Front flange of a 4 kW servo motor; it carries the motor on the machine and holds the front bearing. Distances run rearward from the mounting face.

- Machine: spigot 180 j6, 4 high; four 14 mm holes on a 215 circle; at most 220 square.
- Housing: its front face lies at 20. Bore 173, 12 deep; M8 threads, 24 deep, at ±86.5 across and ±53 up; a 4 mm dowel stands out by 4 at (-89, -42).
- Bearing: outer ring 100 x 25, front face at 14. It must slide but not creep round. A wave spring, 88 x 99 and 3 high when fitted, pushes it rearward with 300 N.
- Shaft seal: 62 x 7, on a 45 mm track from 0 to 12. Pulley hubs may come up to 0.
- Earth clamp on top, centred at 10: a block 10 long and 12 wide under an M5 screw; it must not turn.
- Load: 2,850 N radially at the bearing.
- Sealed to IP65; 3,000 a year.

The part needs sound bearing and seal seats inside a broad plate, so I cast it in A356 in a gravity die and turn it from both sides, with 1.2 mm of stock on the turned faces. A 5 mm web with eight front ribs joins the hub to the spigot ring. Pockets behind the rim, hidden by the housing, take out heavy metal.

The bearing seat is 100.02 mm, so the ring can slide. A groove in it takes an O-ring of 2.5 mm cord, squeezed to about 2 mm, which stops creep. The hub's wall is 6.5 mm. The seal lies from 1.5 to 8.5 mm, clear of any pulley hub, and 2.5 mm of metal parts it from the spring.

Towards the housing, a 172.9 mm pilot carries an O-ring groove. M8 x 30 screws sit in 9 mm deep counterbores, 1 mm under the mounting face, and reach 19 mm into the housing. The earth block lies in a bare slot 10.2 mm wide, which keeps it from turning.

CAD program (build123d, mm):

```python
"""Flange."""

from functools import cache
from math import cos, radians, sin, tan
from build123d import *

PITCH = {3: 0.5, 4: 0.7, 5: 0.8, 6: 1.0, 8: 1.25, 12: 1.75}
CLEAR = {3: 3.4, 4: 4.5, 5: 5.5, 6: 6.6, 8: 9.0}
STOCK = 1.2
DRAFT, CORE_DRAFT = 1.2, 3.0
LEAD_IN = 0.8
SEAT_H6 = 0.02
ON_BASE = (Align.CENTER, Align.CENTER, Align.MIN)
FLANGE_W, FLANGE_T, FLANGE_CORNER, FLANGE_CORNER_R = 196, 20, 19, 15
SPIGOT_D, SPIGOT_H = 180, 4
MOUNT_PCD, MOUNT_D = 215, 14
FLANGE_WEB, RIB_T, RIBS = 5, 4, 8
RECESS_R = 85.5
SEAL_D, SEAL_W, SEAL_BOSS_TOP = 62, 7, 1.5  # lip seal DIN 3760 45 x 62 x 7; seal and boss lie behind the shaft's shoulder, clear of any hub
SEAL_FLOOR = SEAL_BOSS_TOP + SEAL_W
THROAT_D = 54
FRONT_BEARING, FRONT_BEARING_AT = (45, 100, 25), 14
WAVE_SPRING = (88, 99, 1, 3)
SPRING_FLOOR = FRONT_BEARING_AT - WAVE_SPRING[3]
CREEP_RING_AT = 19.5
CREEP_GROOVE_D = 104.1
HUB_WALL, FLANGE_HUB_R, HUB_END = 5.5, 56.5, 36.5
PILOT_D, PILOT_L, PILOT_PLAY, PILOT_BORE_R = 173, 8, 0.1, 81
RING_GROOVE_D = 169
RING_GROOVE_W = 3.3
RING_AT = 4.4
TIE_AT = (86.5, 53)
TIE_POCKET = (14, 9)
DOWEL_AT = (-89, -42)
DOWEL_D = 4
DOWEL_OUT = 4
DOWEL_PLAY = 0.2
EARTH_X, EARTH_BASE, EARTH_PLAY = 10, (10, 12, 6), 0.2
EARTH_THREAD = (13.5, 15)
EARTH_BOSS_D = 16
EARTH_TOP, EARTH_SLOT, EARTH_SLOT_R = FLANGE_W / 2 - 1.5, (EARTH_BASE[0] + EARTH_PLAY, 17), 2.2  # a bare slot
EARTH_SEAT = Plane((0, EARTH_TOP, EARTH_X), x_dir=(0, 0, 1), z_dir=(0, 1, 0))


def corners(x, y):
    return [(x, y), (-x, y), (-x, -y), (x, -y)]


def polar(r, angle):
    return r * cos(radians(angle)), r * sin(radians(angle))


def four_quarters(quarter):
    """An outline from its first quarter, mirrored about both axes."""
    half = quarter + [(-x, y, *r) for x, y, *r in quarter[::-1]]
    return half + [(x, -y, *r) for x, y, *r in half[::-1]]


def outline(points, plane=Plane.XY):
    """A sketch through points (x, y) or (x, y, corner radius)."""
    if sum(a[0] * b[1] - b[0] * a[1] for a, b in zip(points, points[1:] + points[:1])) < 0:
        points = points[::-1]
    with BuildSketch(plane) as sketch:
        Polygon(*[p[:2] for p in points], align=None)
        for radius in {p[2] for p in points if len(p) > 2}:
            spots = [Vector(p[:2]) for p in points if p[2:] == (radius,)]
            fillet([v for v in sketch.vertices() if any((Vector(v) - s).length < 1e-4 for s in spots)], radius)
    return sketch.sketch


def section(points):
    """Half a section (r, z), to revolve about z."""
    return outline(points, Plane.XZ)


def lean(depth, angle=CORE_DRAFT):
    return depth * tan(radians(angle))


def tap_drill(d):
    return round(d - PITCH[d] + 0.001, 1)


@cache
def blind_hole(d, depth, thread=0, thread_depth=0, point=True):
    """A drilled hole from z = 0 downward, tapped or not."""
    mouth = [(thread / 2, 0), (thread / 2, -thread_depth), (d / 2, -thread_depth)] if thread else [(d / 2, 0)]
    with BuildPart() as hole:
        revolve(section([(0, 0), *mouth, (d / 2, -depth), (0, -depth - 0.3 * d * point)]), Axis.Z)
    return hole.part


def tapped(d, thread_depth, drill_depth, point=True):
    return blind_hole(tap_drill(d), drill_depth, d, thread_depth, point)


def post(d, foot, tip, draft=DRAFT):
    """A round boss or core pin, d across at its tip, that widens toward its foot."""
    with BuildPart() as cone:
        revolve(section([(0, foot), (d / 2 + lean(abs(tip - foot), draft), foot), (d / 2, tip), (0, tip)]), Axis.Z)
    return cone.part


def rib(r0, r1, foot, tip):
    """A radial rib along x."""
    root = RIB_T / 2 + lean(abs(tip - foot)) / 2
    crest = root - lean(abs(tip - foot))
    with BuildPart() as blade:
        extrude(outline([(-root, foot), (root, foot), (crest, tip, 1), (-crest, tip, 1)], Plane.YZ.offset(r0)), r1 - r0)
    return blade.part


def pilot_contour(face, way):
    """(r, z) from the joint face over the pilot with its O-ring groove to the pilot's end."""
    r, groove = (PILOT_D - PILOT_PLAY) / 2, RING_GROOVE_D / 2
    a, b = RING_AT - RING_GROOVE_W / 2, RING_AT + RING_GROOVE_W / 2
    steps = [(r, 0), (r, a), (groove, a), (groove, b), (r, b), (r, PILOT_L - LEAD_IN), (r - LEAD_IN, PILOT_L)]
    return [(x, face + way * z) for x, z in steps]


FLANGE_REACH = 130  # a radius beyond every corner
MOUNT_HOLES = [polar(MOUNT_PCD / 2, 45 + 90 * i) for i in range(4)]
SPIGOT_CONTOUR = [(SPIGOT_D / 2, 0), (SPIGOT_D / 2, 0.5 - SPIGOT_H), (SPIGOT_D / 2 - 0.5, -SPIGOT_H)]
SEAL_CONTOUR = [(SEAL_D / 2 + 0.6, SEAL_BOSS_TOP), (SEAL_D / 2, SEAL_BOSS_TOP + 1.2), (SEAL_D / 2, SEAL_FLOOR), (THROAT_D / 2 - 2, SEAL_FLOOR)]
FRONT_SEAT_R = (FRONT_BEARING[1] + SEAT_H6) / 2
FRONT_SEAT_CONTOUR = [(FRONT_SEAT_R + LEAD_IN, HUB_END), (FRONT_SEAT_R, HUB_END - LEAD_IN), (FRONT_SEAT_R, SPRING_FLOOR), (THROAT_D / 2 - 2, SPRING_FLOOR)]
CREEP_GROOVE = (CREEP_RING_AT - RING_GROOVE_W / 2, CREEP_RING_AT + RING_GROOVE_W / 2)


@cache
def flange_casting():
    half, back, web = FLANGE_W / 2, FLANGE_T + STOCK, FLANGE_T - FLANGE_WEB
    hub, seal, seat, boss, shelf = FLANGE_HUB_R, SEAL_D / 2 - STOCK, FRONT_SEAT_R - STOCK, SEAL_D / 2 + HUB_WALL, SEAL_FLOOR - 2
    spigot, pilot, hub_end, pilot_end = SPIGOT_D / 2 + STOCK, PILOT_D / 2 + STOCK, HUB_END + STOCK, FLANGE_T + PILOT_L + STOCK
    with BuildPart() as part:
        corner = [(half, half - FLANGE_CORNER, FLANGE_CORNER_R), (half - FLANGE_CORNER, half, FLANGE_CORNER_R)]
        extrude(outline(four_quarters(corner), Plane.XY.offset(back).reverse()), back + STOCK, taper=DRAFT)
        Cylinder(RECESS_R + 1, 3 * back, mode=Mode.SUBTRACT)
        # Spigot, web, pilot and the hub for seal and bearing
        revolve(section([
            (spigot, -SPIGOT_H - STOCK), (spigot + 0.3, 0), (spigot + 0.3, FLANGE_T), (pilot + 0.3, FLANGE_T), (pilot, pilot_end),
            (PILOT_BORE_R + 0.4, pilot_end), (PILOT_BORE_R, FLANGE_T, 1.5), (hub + 0.5, FLANGE_T, 1.5), (hub, hub_end),
            (seat, hub_end), (seat - 0.9, SPRING_FLOOR + STOCK, 1.5),
            (THROAT_D / 2 + 0.3, SPRING_FLOOR + STOCK), (THROAT_D / 2, SEAL_FLOOR - STOCK), (seal - 0.4, SEAL_FLOOR - STOCK, 1.5), (seal, SEAL_BOSS_TOP - STOCK),
            (boss, SEAL_BOSS_TOP - STOCK), (boss + 0.4, shelf, 1.5), (hub - 0.3, shelf, 2), (hub + 0.3, web, 1.5),
            (RECESS_R - 1, web, 1.5), (RECESS_R, -SPIGOT_H - STOCK)]), Axis.Z)
        with PolarLocations(0, RIBS, 180 / RIBS):
            add(rib(hub - 2, RECESS_R + 1.5, web + 1, shelf + 2))
        with PolarLocations(0, RIBS // 2, 45):
            add(rib(hub - 1, PILOT_BORE_R + 2, FLANGE_T - 1, FLANGE_T + 6))
        with Locations((0, RECESS_R)):
            add(post(EARTH_BOSS_D, web + 1, EARTH_X - EARTH_BOSS_D / 2))
        # Pockets that the housing hides
        for sx, sy in corners(1, 1):
            pocket = [(59, 93, 3), (26, 93, 1.5), (45, 81, 20), (59, 71, 2)]
            extrude(outline([(sx * x, sy * y, r) for x, y, r in pocket], Plane.XY.offset(back).reverse()), back - FLANGE_WEB, taper=2.5, mode=Mode.SUBTRACT)
        with Locations(*MOUNT_HOLES):
            add(post(MOUNT_D - 4.2, -STOCK, back, 2.5), mode=Mode.SUBTRACT)
    return part.part


far, front, rear = FLANGE_REACH, -SPIGOT_H - 2, HUB_END + 2
with BuildPart() as part:
    add(flange_casting())
    revolve(section([(far, 0), *SPIGOT_CONTOUR, (FLANGE_HUB_R, -SPIGOT_H), (FLANGE_HUB_R, SEAL_BOSS_TOP), *SEAL_CONTOUR, *FRONT_SEAT_CONTOUR[::-1],
                     (PILOT_BORE_R - 3, HUB_END), (PILOT_BORE_R - 3, FLANGE_T + PILOT_L), *pilot_contour(FLANGE_T, 1)[::-1], (far, FLANGE_T),
                     (far, rear), (0, rear), (0, front), (far, front)]), Axis.Z, mode=Mode.SUBTRACT)
    with Locations(*MOUNT_HOLES):
        Hole(MOUNT_D / 2)
    revolve(section([(r, z) for r, ends in ((FRONT_SEAT_R - 1, CREEP_GROOVE), (CREEP_GROOVE_D / 2, CREEP_GROOVE[::-1])) for z in ends]), Axis.Z, mode=Mode.SUBTRACT)
    with Locations(*corners(*TIE_AT)):
        Hole(CLEAR[8] / 2)
        Cylinder(TIE_POCKET[0] / 2, TIE_POCKET[1], align=ON_BASE, mode=Mode.SUBTRACT)
    with Locations((*DOWEL_AT, FLANGE_T)):
        add(blind_hole(DOWEL_D + DOWEL_PLAY, DOWEL_OUT + 1), mode=Mode.SUBTRACT)
    with BuildSketch(EARTH_SEAT):
        RectangleRounded(*EARTH_SLOT, EARTH_SLOT_R)
    extrude(amount=2, mode=Mode.SUBTRACT)
    with Locations(EARTH_SEAT):
        add(tapped(5, *EARTH_THREAD), mode=Mode.SUBTRACT)

result = part.part
```
